- Carries the ratings and approval marks of a small desk device, and must stay legible for its life.
- Place: a recess in the flat underside, 26.6 x 15.6 mm, 0.15 deep, corners R1.3. Datum: the recess's centre, on the underside.
- The device stands on this underside without feet and is pushed about on desks, so the label mustn't touch the desk.
- Surface: smooth moulded ABS.
- It is put on by hand as the last step, after testing.
- It meets skin, dust and a damp cloth, in rooms up to 35 °C.
- One for each device, 50,000 a year.

Paper would suffer from damp cloths and rubbing, so the label is self-adhesive PET film. At 0.1 mm thick it stays 0.05 inside the recess, so the desk rubs on the case and not on the print.

It measures 26 x 15 mm, which leaves 0.3 all round in the recess. That is enough to place it by hand without an edge riding up on the rim, where it would start to peel. The corners are rounded 1 mm, which follows the recess at the same gap and gives a fingernail no point to lift.

It is die cut from printed film.

CAD program (CadQuery, mm):

```python
"""Rating label. The origin is the middle of its printed face, 0.05 above the datum on the underside; z runs up to the adhesive."""

import cadquery as cq

FILM_T = 0.1
LABEL_W = 26
LABEL_L = 15
CORNER_R = 1

result = (
    cq.Workplane("XY")
    .rect(LABEL_W, LABEL_L)
    .extrude(FILM_T)
    .edges("|Z")
    .fillet(CORNER_R)
)
```
